The right headlamp of an outdoor robot shines through a bent slot in its 3 mm plastic nose, and this part closes the slot and spreads the light. Seen from ahead, the slot's corners lie at (99, 0), (171, 0), (188, 19), (171, 19), (160, 9) and (98, 9) mm, measured outward from the robot's middle and up from the slot's lower edge; corner radii are 4.1 mm. The nose behind it turns a corner there, and most of the slot lies on a face that runs back at 45° and leans back about 30°. A 2 W LED bar, 64 × 16 mm, sits across the back. Rain must not get past, and single LEDs should not show. The part goes in from inside the nose. 200 a year.

The lens follows a bent slot on a sloping, folded face, with a cavity behind. Milling and polishing that 200 times would cost more than a simple mould, so it is injection moulded in opal acrylic, which hides the single LEDs.

Everything draws in one direction, straight ahead, with half a degree of draft, so the tool needs no slides. The draft leaves roughly 0.3 to 1.1 mm round the lens in the slot. A flange behind the nose covers that gap below and at the ends, and is bonded to the inside. It stops 0.6 to 1.4 mm short of the slot's upper edge, as the nose folds back over the LED bar just above and leaves little room. The flange alone would let rain in along the top, so neutral-cure silicone fills the gap there, through the full 3 mm of the nose's wall. A bead goes along the slot's whole upper edge, and round its ends to the flange's bond, before the lens is pushed in from behind. An unbroken line squeezed out ahead shows that the gap is full; it is wiped off, and the silicone cures for a day.

The face stands 0.8 mm proud of the nose and is 2 mm thick. The cavity's floor meets its walls in a 1 mm radius, because acrylic cracks from sharp notches. A flat pad at the back gives the LED bar a seat on the sloping shape.

The part in build123d (millimetres):

```python
"""Right headlamp lens, drawn where it stands in the robot.

X is the robot's left, so this lens lies at negative X; -Y is ahead. Z counts up from the ground, and the slot's lower edge is at Z = 389.
"""

import math
from functools import cache
from build123d import *

Z = Vector(0, 0, 1)


def facing(points):
    return sum((a.cross(b) for a, b in zip(points, points[1:] + points[:1])), Vector()).normalized()


def outline(points, radius=0):
    """A face through corners (u, v) or (u, v, radius)."""
    points = points if facing([Vector(*p[:2]) for p in points]).Z > 0 else points[::-1]
    with BuildSketch() as sketch:
        Polygon(*(p[:2] for p in points), align=None)
        for r in sorted({p[2] if len(p) > 2 else radius for p in points} - {0}):
            fillet([sketch.vertices().sort_by_distance((*p[:2], 0))[0] for p in points if (p[2] if len(p) > 2 else radius) == r], r)
    return sketch.face()


def prism(points, plane, start, end, radius=0):
    """An outline on a plane, run from start to end along that plane's normal."""
    return Solid.extrude(plane.offset(start) * outline(points, radius), plane.z_dir * (end - start))


def drafted(points, plane, start, end, radius=0):
    """As prism, narrowing by half a degree toward its end."""
    narrowing = abs(end - start) * math.tan(math.radians(0.5))
    return Solid.make_loft([(plane.offset(at) * outline(grown(points, -by), radius - by)).outer_wire() for at, by in ((start, 0), (end, narrowing))], ruled=True)


def oblong(u0, u1, v0, v1):
    return [(u0, v0), (u1, v0), (u1, v1), (u0, v1)]


def mirrored(half):
    return half + [(-p[0], *p[1:]) for p in reversed(half) if p[0]]


def grown(points, by):
    """The corners of an outline that is wider all round."""
    pts = [Vector(*p[:2]) for p in points]
    out = [(b - a).normalized().cross(facing(pts)) for a, b in zip(pts, pts[1:] + pts[:1])]
    return [tuple(p + (out[i - 1] + out[i]) * (by / (1 + out[i - 1].dot(out[i]))))[:2] for i, p in enumerate(pts)]


WALL = 3
BLEND = 9
BELT_Z = 385
KEEL_Z = 200
SHOULDER_LEAN = 0.5
BELT_PLAN = [(70, -430), (120, -411), (203, -328), (211, -174), (190, -88), (190, 60), (211, 112), (201, 303), (133, 388), (65, 406)]
KEEL_PLAN = [(70, -376), (98, -364), (149, -320), (157, -174), (150, -88), (150, 60), (157, 112), (148, 296), (100, 348), (65, 360)]


def shoulder(corner, z):
    """A corner of the belt line, carried up the sloping shoulder to height z."""
    return (*grown(mirrored(BELT_PLAN), -SHOULDER_LEAN * (z - BELT_Z))[corner], z)


def skin_corner(corner, z):
    """A corner of the skin at height z, under or over the belt line."""
    keel, belt = Vector(*KEEL_PLAN[corner], KEEL_Z), Vector(*BELT_PLAN[corner], BELT_Z)
    return shoulder(corner, z) if z > BELT_Z else tuple(keel + (belt - keel) * ((z - KEEL_Z) / (BELT_Z - KEEL_Z)))


def on_shoulder(facet, y, z):
    a, b = Vector(skin_corner(facet, z)), Vector(skin_corner(facet + 1, z))
    return tuple(a + (b - a) * ((y - a.Y) / (b.Y - a.Y)))


KEEL_LINE = [(x, y, KEEL_Z) for x, y in KEEL_PLAN]
BELT_LINE = [(x, y, BELT_Z) for x, y in BELT_PLAN]
BROW_LINE = [(70, -417, 403), (116, -401, 403), on_shoulder(2, -317, 402), shoulder(3, 404)]
SHELF_LINE = [(70, -376, 414), (110, -367, 413), on_shoulder(2, -310, 408), shoulder(3, 414)]
EDGE_LINE = [(70, -369, 424), (108, -360, 423), on_shoulder(2, -304, 413), *(shoulder(k, z) for k, z in enumerate((423, 439, 441, 433, 429, 434, 436), 3))]
HEADLAMP = [(99, 389), (171, 389), (188, 408), (171, 408), (160, 398), (98, 398)]
WINDOW_R = 4.1
LENS_PROUD = 0.8
LENS_FLANGE = 2
LENS_PLAY = 0.3
GLUE = 0.1


def both_halves(line):
    return [Vector(p) for p in mirrored(line)]


def run_on(line_a, line_b, z):
    """The line that the faces from a through b reach at height z."""
    return [tuple(Vector(a) + (Vector(b) - Vector(a)) * ((z - a[2]) / (b[2] - a[2]))) for a, b in zip(line_a, line_b)]


def blended(points, blend):
    """A closed line through the points with its corners blended."""
    n, edges = len(points), []
    toward = lambda i, j: points[i] + (points[j % n] - points[i]).normalized() * min(blend, 0.4 * (points[j % n] - points[i]).length)
    for i in range(n):
        edges += [Edge.make_bezier(toward(i, i - 1), points[i], toward(i, i + 1)), Edge.make_line(toward(i, i + 1), toward((i + 1) % n, i))]
    return Wire(edges)


def sunk_point(normals, depth):
    """The step that takes a corner to the given depth under all the faces that meet there."""
    step = sum(normals, Vector()).normalized() * -depth
    for _ in range(30):
        step -= sum((m * (m.dot(step) + depth) for m in normals), Vector()) / len(normals)
    return step


def faceted(rings, depth=0, blend=BLEND, closed=False):
    """A solid lofted through closed lines, depth under their faces; the first end stays in its plane, and so does the last unless it is closed."""
    n, last = len(rings[0]), len(rings) - 1
    way = 1 if facing(rings[0]).dot(sum(rings[-1], Vector()) - sum(rings[0], Vector())) > 0 else -1
    normal = {(k, i): facing([rings[k][i], rings[k][(i + 1) % n], rings[k + 1][(i + 1) % n], rings[k + 1][i]]) * way for k in range(last) for i in range(n)}
    wires = []
    for k, line in enumerate(rings):
        lid, points = facing(line) * way, []
        for i, p in enumerate(line):
            normals = [normal[j, m % n] for j in (k - 1, k) for m in (i - 1, i) if 0 <= j < last]
            step = sunk_point(normals + [lid] * (closed and k == last), depth)
            if k in (0, last):
                edge = rings[1 if k == 0 else k - 1][i] - p
                step += edge * ((-depth * (closed and k == last) - step.dot(lid)) / edge.dot(lid))
            points.append(p + step)
        wires.append(blended(points, blend))
    return Solid.make_loft(wires, ruled=True)


def softened(rings, k, by=2.5):
    """The crease along line k, broken by a narrow facet."""
    return rings[:k] + [[p + (q - p).normalized() * by for p, q in zip(rings[k], rings[j])] for j in (k - 1, k + 1)] + rings[k + 1:]


@cache
def bare_nose(depth=0):
    lines = [KEEL_LINE[:4], BELT_LINE[:4], BROW_LINE, SHELF_LINE, run_on(SHELF_LINE, EDGE_LINE[:4], 448)]
    return faceted(softened([both_halves(line) for line in lines], 1), depth)


LED_PAD = 1.5
LENS_WALL = 2
HEADLAMP_DEPTH = (304, 425)
HEADLAMP_HOLLOW, HOLLOW_R, GATE_TAB = HEADLAMP[:2] + [(185, 405), (168, 405)] + HEADLAMP[4:], 2.7, oblong(150, 156, 381, 385)


def headlamp_seat(side):
    """The flat pad behind a headlamp lens, with Z inward."""
    a, b, c, d = (Vector(side * x, y, z) for x, y, z in (BELT_LINE[1], BELT_LINE[2], BROW_LINE[2], BROW_LINE[1]))
    inward, low, high = facing([a, b, c, d]) * -side, a + (b - a) * 0.35, d + (c - d) * 0.35
    return Plane(low + (high - low) * 0.68 + inward * (WALL + LENS_FLANGE + LED_PAD), x_dir=inward.cross(Z), z_dir=inward)


def headlamp_hollow(side):
    """Its floor meets the walls in a radius of half the wall, so the acrylic has no notch."""
    bar = grown([(side * x, z) for x, z in HEADLAMP_HOLLOW], LENS_PLAY - LENS_WALL)
    with BuildPart() as hollow:
        add(drafted(bar, Plane.XZ, *HEADLAMP_DEPTH, HOLLOW_R))
        add(bare_nose(LENS_WALL - LENS_PROUD), mode=Mode.INTERSECT)
        floor = [edge for face in hollow.faces() if face.normal_at().Y < -0.1 for edge in face.edges()]
        fillet([edge for edge in floor if floor.count(edge) == 1], LENS_WALL / 2)
    return hollow.part


side = -1

slot, seat = [(side * x, z) for x, z in HEADLAMP], headlamp_seat(side)
with BuildPart() as flange:  # it stops short of the slot's upper edge, where silicone fills the gap
    add(drafted([(x, z - 3.5) for x, z in grown(slot, 3)], Plane.XZ, *HEADLAMP_DEPTH, WINDOW_R))
    add(prism([(side * x, z) for x, z in GATE_TAB], Plane.XZ, *HEADLAMP_DEPTH))
    add(bare_nose(WALL + GLUE), mode=Mode.INTERSECT)
with BuildPart() as pad:
    add(drafted(oblong(seat.origin.X - 24, seat.origin.X + 24, HEADLAMP[0][1] - 1.5, HEADLAMP[-1][1] - 0.8), Plane.XZ, *HEADLAMP_DEPTH[::-1], 2))
    add(prism(oblong(-60, 60, -20, 20), seat, -LED_PAD - 1.1, 0), mode=Mode.INTERSECT)
    add(bare_nose(WALL + 5 * GLUE), mode=Mode.INTERSECT)
with BuildPart() as lens:
    add(drafted(grown(slot, -LENS_PLAY / 2), Plane.XZ, *HEADLAMP_DEPTH, WINDOW_R - LENS_PLAY / 2))
    add(bare_nose(-LENS_PROUD), mode=Mode.INTERSECT)
    add(flange.part)
    add(bare_nose(WALL + LENS_FLANGE), mode=Mode.SUBTRACT)
    add(pad.part)
    add(headlamp_hollow(side), mode=Mode.SUBTRACT)

result = lens.part
```
